Each tine of the grab is a curved hollow arm between two side plates, open along its outer edge. This part closes that edge and works as the arm's outer flange.

Datum is the tine's hinge, with the tine open. The side plates' inner faces are 130 mm apart. Their outer edge is an arc of 645 mm radius about a point 600 mm out and 272 mm down. It runs from 105° above the outward horizontal to 8° below it, then straight on for 512 mm to a solid tip. Before the arc the edge is straight too. There a 12 mm bulkhead between the side plates closes the arm's upper end and is welded to this part; its far face lies 18 mm before the arc.

At its upper end the flange force reaches 350 kN if the side plates are taken to carry nothing. The outer edge drags through rock, so the joints along it need shelter. Make 150 a year, without press dies.

A strip of constant width can be laser cut flat and rolled, which needs no die. It is 20 mm S355, 130 mm wide, to fit between the side plates. The flange force gives 350,000 / (130 × 20) = 135 MPa, and less in fact, since the side plates share it.

The outer face lies 10 mm below the plates' edges. The edges then meet the rock first, and the weld runs in the corner behind them. That sets the rolled inner radius at 645 − 10 − 20 = 615 mm.

The strip starts with a 30 mm flat, which reaches 12 mm past the bulkhead, bends through 113° and ends with a 514 mm flat that follows the side plates down to the tip.

CAD program (OpenSCAD, mm):

```openscad
/*
Back.

The origin is on the inner face, mid-width at the upper end: 412 mm out from the hinge and 314 mm above it.
x runs along the first flat, which rises outward at 15 degrees in the open tine; z points out of the outer face.
The shell, from which the tip's place is counted, is the plate along the arm's inner edge.
*/

$fn = 360;

HINGE = [500, 1000];                    // radius, height
SHELL_R = 450;
SHELL_CENTRE = [612, -362];
SHELL_TO = 2.5;
SPINE_GAP = 130;
SPINE_R = 645;
SPINE_CENTRE = [600, -272];
SPINE_SLOPE = 15;
BACK_T = 20;
BACK_SUNK = 10;
BACK_LEAD = 30;
TIP_L = 125;
TIP_T = 80;

function polar(radius, angle, centre = [0, 0]) = centre + radius * [cos(angle), sin(angle)];

// Where, round a circle, the tangent from a point touches it: anticlockwise of the point for side 1.
function tangent_angle(point, radius, side, centre = [0, 0]) =
    let (d = point - centre)
    atan2(d.y, d.x) + side * acos(radius / norm(d));

// A point of the tine, so far up the shell's lower flat from the point and so far out from its back.
function on_shell(along, out = 0) =
    polar(SHELL_RUN - along, SHELL_TO - 90, polar(SHELL_R + out, SHELL_TO, SHELL_CENTRE));

SHELL_RUN = (polar(SHELL_R, SHELL_TO, SHELL_CENTRE).y + HINGE.y) / cos(SHELL_TO);  // the lower flat, to the floor
SPINE_END = on_shell(TIP_L, TIP_T);
SPINE_TO = tangent_angle(SPINE_END, SPINE_R, 1, SPINE_CENTRE);
BACK_R = SPINE_R - BACK_SUNK - BACK_T;

BACK_TURN = 90 + SPINE_SLOPE - SPINE_TO;    // downward, from the first flat to the last
BACK_RUN = sqrt(pow(norm(SPINE_END - SPINE_CENTRE), 2) - pow(SPINE_R, 2))
    + BACK_SUNK * tan(SHELL_TO - SPINE_TO); // the last flat

// The bent line from the upper end to the tip, so far out from the inner face.
function back_line(out = 0) =
    let (
        steps = ceil($fn * BACK_TURN / 360),
        arc = [for (i = [0:steps])
            polar(BACK_R + out, 90 - BACK_TURN * i / steps, [BACK_LEAD, -BACK_R])]
    )
    concat([[0, out]], arc, [polar(BACK_RUN, -BACK_TURN, arc[steps])]);

function reversed(points) = [for (i = [len(points) - 1:-1:0]) points[i]];

module back() {
    rotate([90, 0, 0])
        linear_extrude(height = SPINE_GAP, center = true)
            polygon(concat(back_line(), reversed(back_line(BACK_T))));
}

back();
```
